A water-turbine case has a clean-out neck, a steel tube 139.7 mm outside with a 6.35 mm wall, and this part gives the neck a face for a bolted cover. The cover is 196 mm across and seals on a flat rubber gasket; its six M10 bolts, on a 174 mm circle with one 45° from the vertical, reach 10.7 mm past the gasket. The joint is tested at 1.5 bar, stands in a damp hut and is opened by hand to remove leaves.

The part must join a tube to a flat, bolted face, so I make it a ring of S235 that welds readily to the neck. It's plasma cut from 19 mm plate, turned to 18.5 mm and painted.

A recess 10 mm deep and 139.9 mm across slips over the tube with 0.1 mm of gap all round. It centres the ring for welding and leaves 8.5 mm of solid metal in front of the tube's end. Those 139.9 mm suit a tube of exactly nominal size; stock tube may be 1% over, 1.4 mm here, and would not go in. So I have the neck's end measured first, and the recess bored 0.2 mm larger than its widest diameter, which makes it 141.3 mm for a tube 1% over; the model shows it for a nominal tube. That front lip is bored to 127 mm, the same as the nominal neck, so leaves meet no step on the way out; in a tube 1% over, with the same wall, the step is only 0.7 mm. A hand reaches in past the bore's front edge, which turning would leave sharp, so it gets a 0.5 mm chamfer on the lathe before the ring is welded on. If the neck measures over nominal, the lip's back edge stands proud of the tube and would scrape the hand on its way out, so that edge gets the same chamfer.

The outside matches the cover at 196 mm. The six M10 threads are 13 mm deep, more than the bolts' 10.7 mm reach, and stay blind in the 18.5 mm thickness. Even if water pressed on the whole cover, 1.5 bar would put only about 0.75 kN on each bolt.

The model, in build123d:

```python
"""Port flange. Z runs outward along the neck from the ring's back face; X is the vertical, pointing up."""

from build123d import *

PLATE_6 = 6.35
WELD_GAP = 0.1
EDGE_BREAK = 0.5  # where a hand meets machined edges
PORT_NECK_D = 139.7
PORT_NECK_WALL = PLATE_6
PORT_D, PORT_T, PORT_RECESS, PORT_CIRCLE, PORT_BOLTS, PORT_START = 196, 18.5, 10, 174, 6, 45
PORT_THREAD = 13
PITCH = {4: 0.7, 5: 0.8, 6: 1, 8: 1.25, 10: 1.5, 12: 1.75, 16: 2, 20: 2.5}
FLIP = Rot(180, 0, 0)


def up(z, turn=0):
    return Pos(0, 0, z) * Rot(0, 0, turn)


def circle_of(count, d, z=0, start=0, down=False):
    """Places evenly round the Z axis; down: their own Z points to -Z."""
    return [up(z, start + 360 / count * k) * Pos(d / 2, 0, 0) * (FLIP if down else Location()) for k in range(count)]


def port_holes(z=0):
    return circle_of(PORT_BOLTS, PORT_CIRCLE, z, PORT_START)


class R(float):
    """A corner's radius, where a plain number is a chamfer."""


def half_section(points, base=0):
    """A section to revolve about Z: corners (radius, height) or (radius, height, chamfer or R), with base moved to zero."""
    corners, rounds = [], []
    for before, (r, z, *edge), after in zip(points[-1:] + points[:-1], points, points[1:] + points[:1]):
        here = Vector(r, z - base)
        if edge and isinstance(edge[0], R):
            rounds.append((here, edge.pop()))
        corners += [here + Vector(p[0] - r, p[1] - z).normalized() * edge[0] for p in (before, after)] if edge else [here]
    with BuildSketch(Plane.XZ) as sketch:
        with BuildLine():
            Polyline([corner for corner, after in zip(corners, corners[1:] + corners[:1]) if corner != after], close=True)
        make_face()
        for corner, radius in rounds:
            fillet(sketch.vertices().sort_by_distance(corner)[0], radius)
    return sketch.sketch


def cut(tool, places):
    with Locations(*places):
        add(tool, mode=Mode.SUBTRACT)


def cutter(points):
    with BuildPart() as tool:
        revolve(half_section([(0, points[0][1]), *points, *([(0, points[-1][1])] if points[-1][0] else [])]), Axis.Z)
    return tool.part


def tapped(d, depth, beyond=3):
    """A blind thread, drilled so many pitches deeper."""
    core, floor = (d - PITCH[d]) / 2, -depth - beyond * PITCH[d]
    return cutter([(d / 2, 0), (d / 2, -depth), (core, -depth), (core, floor), (0, floor - 0.6 * core)])


# The recess is drawn for a nominal tube; it is bored 0.2 larger than the neck's widest measured diameter
recess, bore = PORT_NECK_D / 2 + WELD_GAP, PORT_NECK_D / 2 - PORT_NECK_WALL
with BuildPart() as flange:
    revolve(half_section([(recess, 0), (PORT_D / 2, 0, 1.5), (PORT_D / 2, PORT_T, 1), (bore, PORT_T, EDGE_BREAK), (bore, PORT_RECESS), (recess, PORT_RECESS)]), Axis.Z)
    cut(tapped(10, PORT_THREAD, 1.5), port_holes(PORT_T))

result = flange.part
```
